This is the rear half of the white housing of a battery device that hangs under a curtain rod; 200,000 are needed a year, in a V-0 grade. Measured from the housing's base and back from the seam, it holds:
- a circuit board, rear face at 16 mm, by 2 mm screws at heights 52.4, 71.6 and 96;
- an 8.7 mm push button at height 62, whose 11.1 mm flange rests at 22.6 mm;
- two rubber cups 7 mm across that carry the drive, at heights 112.6 and 147, ending at 23 mm, with up to 62 N across each;
- an 18650 cell, 18.6 mm across, upright from height 9.5 to 78.5, its axis 10.9 mm in front of the seam;
- a charging port in the base, shared with the front half: its surround is 26 mm wide, reaches back to 11.3 mm and has a flange that stands out 1 mm at heights 5 to 6.2;
- the port's own board, 1 mm thick and 18.4 mm wide, underside at height 12.8 and rear edge at 18.3 mm;
- a clear indicator window in the base, 7 mm wide, from 11.3 to 12.7 mm, and behind it, at 15.9 mm, a 1.2 mm hole to the reset switch.

The front half's tongues enter at heights 21 and 103, where 2 mm screws cross them at 4.3 mm. On each flank a clip-on pod, whose bulge is 30 mm wide and reaches to 11.7 mm from the middle, pushes up with 52 N at height 74.5, shared with the front half. The pod hooks in by a tab 7.4 mm wide and 2.8 mm thick, measured upright, centred on the seam, which slants up into the flank at 35°; its upper face enters at height 133.6; a catch 22.4 mm tall, centred at height 61.75, snaps behind an edge of the flank 16.5 mm back. A 30 mm tyre, 21 mm wide and centred on the seam, on an axis at height 158 stands out at the top, against the rod; behind it, on the same axis, a gear 17.3 mm across ends at 15.75 mm. The shell may reach 29 mm back and 24 mm to each side.

The shell has to hold many pieces at fixed depths, so nearly everything inside stands along one direction, square to the seam. That suits injection moulding in PC-ABS V0: ribs and bosses draw with 0.6° of draft, and only the holes across the pull need slides.

The skin is 2 mm thick. The board's bosses are about 4.5 mm across with 1.6 mm pilots for thread-forming screws, and end at the board's rear face. Two of them stand 9.6 mm above and below the button, so they take the finger's push.

Each pod bay has its own inner wall and a roof, about 1.5 mm thick at the seam, which takes the pod's upward load. The bay's edge has a 0.7 mm chamfer to lead the pod's catches in. Ringed sockets hold the rubber cups. A lip 1.2 mm high along the neck enters the front half and keeps the seam flush. The top is cut down to a deck and a low rim, so the tyre meets the rod first.

The indicator window has no play as drawn: its opening is 7 mm wide and ends at 12.7 mm, just like the window. WINDOW_X must grow to 3.6 and the end of WINDOW_Y to 12.8, which gives 0.1 mm on each side and behind.

The model, in CadQuery:

```python
"""Rear shell."""

import math
import cadquery as cq

SIDES = (-1, 1)
DRAFT = 0.6  # degrees, on ribs, bosses and pockets
PLAY = 0.15  # between mouldings that slide
HALF_X, HALF_Y, WALL = 21, 25.5, 2
NECK_X, NECK_TAPER, NECK_N, FACE_N = 18.4, 0.7, 2.9, 7  # half width without the pod seats; how square the section is
CROWN_Z, CROWN_H, CROWN_N = 171.3, 29, 3.3
BASE_H, BASE_N = 25, 2.8
SKIN_SLOPE = 0.012  # draft of the skin, from the seam
SEAT_Y, SEAT_Z, SEAT_END, SEAT_N = 18.8, (6.5, 138), 20, 2.6  # the flat that a pod lies on
SEAT_SLOPE, FLARE = 0.027, 2
RIM_X, RIM_Y, RIM_R, RIM_WALL, RIM_Z = 14.2, 17, 6, 1.2, (165, 169.5)
DECK_Z = (167.4, 168.5)
HOOD_X, HOOD_Z = 2.6, 171.4
LIP_Z, LIP_H = (141, 166), 1.2
BAY_X, BAY_Y, BAY_Z, BAY_ROOF = (9.5, 11.1), 15.5, 8.5, (74.4, 76.4)
LEDGE_Y, LEDGE_CHAMFER = 16.5, 0.7  # the edge that the catches hook behind
TONGUE_L, TONGUE_H, CASE_SCREW_Y = 8, 7, 4.3
CASE_SCREWS = ((BAY_X[0] + WALL - 0.25, 21), (HALF_X - 0.15, 103))  # x of the head and z, under the pods
PILOT_D, BOSS_D = 1.6, 4.4  # for thread-forming screws of 2
BUTTON_Z, BUTTON_D, BUTTON_SEAT = 62, 9, 22.6
RESET_Y, RESET_D = 15.9, 1.2
WINDOW_X, WINDOW_Y = 3.5, (11.3, 12.7)
SURROUND_X, SURROUND_Y, SURROUND_R, SURROUND_TOP = 13, (-7.6, 11.3), 7.2, 7.4
FLANGE_Z, FLANGE_W = (5, 6.2), 1
PORT_Y = 3.9
WELL_TOP = 6.2
USB_H = 6.5
CELL_D, CELL_Y, CELL_Z = 18.6, -10.9, (9.5, 78.5)  # 18650 with its protection board and sleeve
BOARD_T = 1
BOARD_PLAY = 0.1
BOARD_X = 9.2
BOARD_HEAD_X = 12.5
BOARD_Y = 15
BOARD_SCREWS_Z, BOARD_PROPS_Z = (*(BUTTON_Z + side * 9.6 for side in SIDES), 96), (44, 66)  # a screw on each side of the button takes the finger's push
CRADLE_X = 5.5  # the rear shell's upper cradle passes through notches in the board
PORT_BOARD_Y = (-0.3, 18.3)
PORT_BOARD_Z = WELL_TOP + 0.1 + USB_H
WHEEL_Z, WHEEL_D, WHEEL_Y = 158, 30, (-10.5, 10.5)
MODULE = 0.5
OUTPUT_T = 32
THRUST_Y = 15.9  # the face that the gears run against
OUTPUT_Y = (12.15, THRUST_Y - PLAY)
ISOLATOR_Z = (112.6, 147)
ISOLATOR_D = 7
ISOLATOR_Y = (18.6, 23)
POD_RIM_X = HALF_X + PLAY
TAB_Y = 3.7
TAB_Z = 133.6
TAB_T = 2.8
TAB_SLOPE = 35
CATCH_Z = 61.75
CATCH_H = 22.4


def sin(angle):
    return math.sin(math.radians(angle))


def cos(angle):
    return math.cos(math.radians(angle))


def tan(angle):
    return math.tan(math.radians(angle))


def both(half):
    return -half, half


def about(middle, width):
    return middle - width / 2, middle + width / 2


def handed(side, span):
    return tuple(side * v for v in span)


def drawn(axis, root, tip, outline, draft=DRAFT):
    """An outline (y, z for axis "x"; x, z for "y"; x, y for "z") drawn along that axis; it narrows from root to tip."""
    plane, way = {"x": ("YZ", 1), "y": ("XZ", -1), "z": ("XY", 1)}[axis]
    return cq.Workplane(plane).workplane(offset=way * root).placeSketch(outline).extrude(way * (tip - root), taper=draft)


def oblong(a, b, radius=0, corners=None):
    """A rectangle over the spans a and b; corners selects the ones that are rounded."""
    sketch = cq.Sketch().push([(sum(a) / 2, sum(b) / 2)]).rect(abs(a[1] - a[0]), abs(b[1] - b[0])).reset()
    if radius:
        sketch = sketch.vertices(corners).fillet(radius).reset()
    return sketch


def polygon(*points):
    return cq.Sketch().polygon([*points, points[0]])


def rib(axis, root, tip, a, b, draft=DRAFT):
    return drawn(axis, root, tip, oblong(a, b), draft)


def block(x, y, z):
    return rib("z", *z, x, y, draft=0)


def boss(axis, root, tip, at, d, draft=DRAFT):
    return drawn(axis, root, tip, cq.Sketch().push([at]).circle(d / 2).reset(), draft)


def pin(axis, start, end, at, d):
    return boss(axis, start, end, at, d, 0)


def quarter(n, count):
    """Points of a quarter oval from (0, 1) to (1, 0); n is 2 for a circle and more for a fuller one."""
    rays = [(sin(90 * k / count), abs(cos(90 * k / count))) for k in range(count + 1)]
    return [(a / (size := (a ** n + b ** n) ** (1 / n)), b / size) for a, b in rays]


def spaced(points, count, crowding):
    run = [0]
    for a, b in zip(points, points[1:]):
        run.append(run[-1] + (b - a).Length)
    spots = []
    for k in range(count):
        s = run[-1] * (k / count) ** crowding
        i = sum(r <= s for r in run) - 1
        spots.append(points[i] + (points[i + 1] - points[i]) * ((s - run[i]) / (run[i + 1] - run[i])))
    return spots + points[-1:]


def half_body(wall=0):
    """The rear half of the main unit, or what lies wall under its skin: a pill that flares out to the two pod seats.
    It is lofted through sections that run from one seat's edge over the face to the other's, and fan round both ends."""
    depth, crown_h, base_h, shoulder = HALF_Y - wall, CROWN_H - wall, BASE_H - wall, CROWN_Z - CROWN_H

    def pill(y, z):
        up, down = max(z - shoulder, 0) / crown_h, max(BASE_H - z, 0) / base_h
        n = CROWN_N if up else BASE_N
        out = min(((y / depth) ** n + (up + down) ** n) ** (1 / n) + SKIN_SLOPE * (up + down) * y / depth * (1 - y / depth), 1)
        return (NECK_X - wall - NECK_TAPER * up * (2 - up) - SKIN_SLOPE * y) * (1 - out ** FACE_N) ** (1 / NECK_N)

    def section(seat, ridge):
        flare, fine = HALF_X - wall - SEAT_SLOPE * seat[0] - pill(*seat), []
        for t in (1 - (1 - k / 200) ** NECK_N for k in range(200)):
            y, z = (s + (r - s) * t for s, r in zip(seat, ridge))
            fine.append(cq.Vector(pill(y, z) + flare * math.exp(-math.dist(seat, (y, z)) / FLARE) * (1 - t ** 4), y, z))
        right = spaced([*fine, cq.Vector(0, *ridge)], 14, 1.25)
        points = right + [cq.Vector(-p.x, p.y, p.z) for p in right[-2::-1]]
        return cq.Wire.assembleEdges([cq.Edge.makeSpline(points, parameters=list(range(len(points))))])

    seat_y, seat_end, low, high = SEAT_Y - wall / 2, SEAT_END - wall / 2, SEAT_Z[0] + SEAT_END, SEAT_Z[1] - SEAT_END
    straight = (0.04, 0.1, 0.2, 0.35, 0.5, 0.65, 0.8, 0.9, 0.96)
    seats = [*((seat_y * a, low - seat_end * b) for a, b in quarter(SEAT_N, 10)), *((seat_y, low + f * (high - low)) for f in straight),
             *((seat_y * a, high + seat_end * b) for a, b in quarter(SEAT_N, 12)[::-1])]
    ridges = [*((depth * a, BASE_H - base_h * b) for a, b in quarter(BASE_N, 10)), *((depth, BASE_H + f * (shoulder - BASE_H)) for f in straight),
              *((depth * a, shoulder + crown_h * b) for a, b in quarter(CROWN_N, 12)[::-1])]
    loft = cq.Solid.makeLoft([section(s, r) for s, r in zip(seats, ridges)])
    skin = cq.Workplane(obj=loft).faces("%BSPLINE").val()
    seam = [e for e in skin.Edges() if abs(e.Center().y) < 0.01]
    rims = [e for e in skin.Edges() if abs(e.Center().y) >= 0.01]
    chords = [cq.Edge.makeLine(e.startPoint(), e.endPoint()) for e in rims]
    loops = [[*seam, *chords], *([rim, chord] for rim, chord in zip(rims, chords))]
    flats = [cq.Face.makeFromWires(cq.Wire.assembleEdges(loop)) for loop in loops]
    return cq.Workplane(obj=cq.Solid.makeSolid(cq.Shell.makeShell([skin, *flats])).fix())


def rim_outline(inset):
    return oblong(both(RIM_X - inset), (-2, RIM_Y - inset), RIM_R - inset, ">Y")


def shell_body():
    """The half body with its crown cut flat, and the raised rim round the wheel."""
    rim = (
        drawn("z", RIM_Z[1] + 0.2, RIM_Z[0], rim_outline(0), -14)
        .intersect(rib("y", 0, HALF_Y, both(HALF_X), (RIM_Z[0] - 1, RIM_Z[1]), draft=1.2))
        .intersect(half_body(0.3).translate((0, 0, 4)))
    )
    return half_body().cut(block(both(HALF_Y), both(HALF_Y), (DECK_Z[1] + 0.3, CROWN_Z + 1))).union(rim)


def shell_room():
    return half_body(WALL).intersect(rib("y", 0, 30, both(30), (-10, DECK_Z[0])))


def surround_outline(grow=0):
    return oblong(both(SURROUND_X + grow), (SURROUND_Y[0] - grow, SURROUND_Y[1] + grow), SURROUND_R + grow)


def bulge_outline(half, bottom, top):
    return oblong(both(half), (bottom, top), 0.83 * half, "<Y")


def tab_outline(hand, x, rise):
    """A slanted band over the span x, between two heights above the top of a pod's tab."""
    return polygon(*((hand * x[i], TAB_Z + (POD_RIM_X - x[i]) * tan(TAB_SLOPE) + rise[k]) for i, k in ((0, 0), (1, 0), (1, 1), (0, 1))))


def hood_outline(bottom, inset=0):
    """The rear hood is an arch."""
    half, top = HOOD_X - inset, HOOD_Z - inset
    return oblong(both(half), (bottom, top), half - 0.5, ">Y")


def deck_opening():
    """The shallow tray inside the rim and the slot round the wheel, less the hood that stands beside the wheel."""
    wheel_end = WHEEL_Y[1] + 0.5
    return (
        drawn("z", DECK_Z[1], CROWN_Z + 3, rim_outline(RIM_WALL), 0)
        .intersect(rib("y", -1, HALF_Y, both(HALF_Y), (DECK_Z[1], CROWN_Z + 3)))
        .union(boss("y", -1, wheel_end, (0, WHEEL_Z), WHEEL_D + 1.4))
        .cut(drawn("y", RIM_Y, wheel_end + 0.1, hood_outline(DECK_Z[0])))
    )


def shell_notches():
    """Openings that run out at the seam: the pod bays, the slots for the pods' tabs, the tongues' notches."""
    notches, edge_x = [], HALF_X - SEAT_SLOPE * LEDGE_Y
    for hand in SIDES:
        wall_x = handed(hand, (HALF_X - 5, HALF_X + 3))
        lead_in = ((edge_x - 2 * LEDGE_CHAMFER, LEDGE_Y - LEDGE_CHAMFER), (edge_x + LEDGE_CHAMFER, LEDGE_Y - LEDGE_CHAMFER), (edge_x + LEDGE_CHAMFER, LEDGE_Y + 2 * LEDGE_CHAMFER))
        bay = (
            drawn("x", *wall_x, bulge_outline(BAY_Y, BAY_Z, CATCH_Z), 0)
            .union(rib("y", -1, LEDGE_Y, wall_x, (CATCH_Z - CATCH_H / 2 - 0.6, BAY_ROOF[0] + 0.7)))
            .union(drawn("z", *about(CATCH_Z, CATCH_H), polygon(*((hand * x, y) for x, y in lead_in)), 0))
        )
        notches += [
            bay,
            drawn("y", -1, TAB_Y + 0.3, tab_outline(hand, (HALF_X - 3, HALF_X + 1), (-TAB_T - 0.15, 0.25))),
            rib("y", -1, TONGUE_L + 0.1, wall_x, about(CASE_SCREWS[1][1], TONGUE_H + 0.2)),
        ]
    return notches


def port_notch():
    """Room for the port surround, its flange and the indicator window."""
    return (
        drawn("z", -3, SURROUND_TOP + 0.1, surround_outline(0.1), 0)
        .union(drawn("z", FLANGE_Z[0] - 0.1, FLANGE_Z[1] + 0.1, surround_outline(FLANGE_W + 0.1), 0))
        .union(block(both(WINDOW_X), (PORT_Y, WINDOW_Y[1]), (-3, FLANGE_Z[0])))
    )


def port_board_slot(hand):
    """At its end it takes a board of the greatest thickness; its mouth is flared."""
    (low, high), end = about(PORT_BOARD_Z + BOARD_T / 2, BOARD_T + BOARD_PLAY), PORT_BOARD_Y[1] + 0.1
    lean = (end - 1) * tan(DRAFT)
    outline = polygon((-1, low - 0.9), (1, low - lean), (end, low), (end, high), (1, high + lean), (-1, high + 0.9))
    return drawn("x", *handed(hand, (BOARD_X - 2, BAY_X[0] + 0.1)), outline, 0)


def shell_ribs():
    """Bay walls, isolator sockets and what holds cell and boards; they end within the wall."""
    root, cell = HALF_Y, pin("z", 0, CELL_Z[1], (0, CELL_Y), CELL_D + 0.1)
    ribs = cq.Workplane()
    for hand in SIDES:
        ribs = ribs.union(rib("y", root, 0, handed(hand, BAY_X), (-1, BAY_ROOF[1])))
        ribs = ribs.union(rib("y", root, 0, handed(hand, (BAY_X[0], HALF_X + 1)), BAY_ROOF))
    for z in ISOLATOR_Z:
        ribs = ribs.union(boss("y", root, ISOLATOR_Y[0] + 1.6, (0, z), ISOLATOR_D + 2.6))
        ribs = ribs.cut(boss("y", ISOLATOR_Y[1], ISOLATOR_Y[0], (0, z), ISOLATOR_D, -DRAFT))
    for z in BOARD_SCREWS_Z:
        ribs = ribs.union(boss("y", root, BOARD_Y + BOARD_T, (0, z), BOSS_D + 0.2))
        ribs = ribs.cut(pin("y", BOARD_Y, BOARD_Y + 7, (0, z), PILOT_D))
    ribs = ribs.union(boss("y", root, BUTTON_SEAT, (0, BUTTON_Z), BUTTON_D + 3))
    for hand in SIDES:
        rail_x = handed(hand, (BOARD_X - 1.1, BAY_X[0] + 1))
        for z in BOARD_PROPS_Z:  # against the plugs' push
            ribs = ribs.union(rib("y", root, BOARD_Y + BOARD_T + 0.1, rail_x, about(z, 1.2)))
        ribs = ribs.union(rib("y", root, 0, rail_x, (PORT_BOARD_Z - 1.6, PORT_BOARD_Z + BOARD_T + 1.7)))
        ribs = ribs.cut(port_board_slot(hand))
        ribs = ribs.cut(rib("y", -1, TONGUE_L + 0.1, handed(hand, (BAY_X[0] - 1, BAY_X[1] + 1)), about(CASE_SCREWS[0][1], TONGUE_H + 0.2)))
    ribs = ribs.intersect(half_body(1))

    posts = cq.Workplane()
    for hand in SIDES:
        posts = posts.union(rib("y", root, CELL_Y + 6, handed(hand, (3.7, BAY_X[0] + 0.35)), about(CASE_SCREWS[0][1], 4.3)))
        posts = posts.union(rib("y", root, CELL_Y + 6, handed(hand, (CRADLE_X, BAY_X[0] + 0.35)), BAY_ROOF))
        posts = posts.union(rib("y", root, 0.5, handed(hand, (BOARD_HEAD_X + 1.2, HALF_X - WALL + 0.3)), about(CASE_SCREWS[1][1], 4.3)))
    posts = posts.cut(cell).intersect(half_body(0.9).union(block(both(HALF_X), (-HALF_Y, 0), (0, CROWN_Z))))
    return [ribs, posts]


def seam_band(outer, inner, height):
    """A strip along the neck's seam between two depths under the skin, standing toward the front."""
    outside, inside = (
        cq.Workplane(obj=cq.Solid.extrudeLinear(half_body(wall).faces("<Y").val(), cq.Vector(0, -height, 0)))
        for wall in (outer, inner)
    )
    return outside.cut(inside).intersect(block(both(HALF_X), both(HALF_Y), LIP_Z))


def lips():
    return seam_band(1.05, WALL - 0.05, LIP_H)


def case_screw_holes():
    return [pin("x", hand * (x + 3), hand * (x - 6.5), (CASE_SCREW_Y, z), PILOT_D) for x, z in CASE_SCREWS for hand in SIDES]


def rear_holes():
    """The pairing button's opening, the dimple in the rear hood, and room round the output gear."""
    return [pin("y", BUTTON_SEAT - 1, HALF_Y + 1, (0, BUTTON_Z), BUTTON_D), pin("y", RIM_Y - 2, HALF_Y, (0, HOOD_Z - 1.7), 1.6),
            boss("y", sum(OUTPUT_Y) / 2, OUTPUT_Y[1] + 0.5, (0, WHEEL_Z), MODULE * OUTPUT_T + 2.6)]


def reset_hole():
    return pin("z", -1, FLANGE_Z[1], (0, RESET_Y), RESET_D)


def hood():
    """Beside the wheel; it covers the output gear."""
    return drawn("y", RIM_Y - RIM_WALL, WHEEL_Y[1] + 0.6, hood_outline(DECK_Z[1] - 0.5, 0.02))


part = shell_body().cut(shell_room())
for opening in (deck_opening(), *shell_notches()):
    part = part.cut(opening)
for feature in (*shell_ribs(), hood()):
    part = part.union(feature)
part = part.cut(port_notch()).union(lips())
for hole in (*rear_holes(), reset_hole(), *case_screw_holes()):
    part = part.cut(hole)

result = part
```
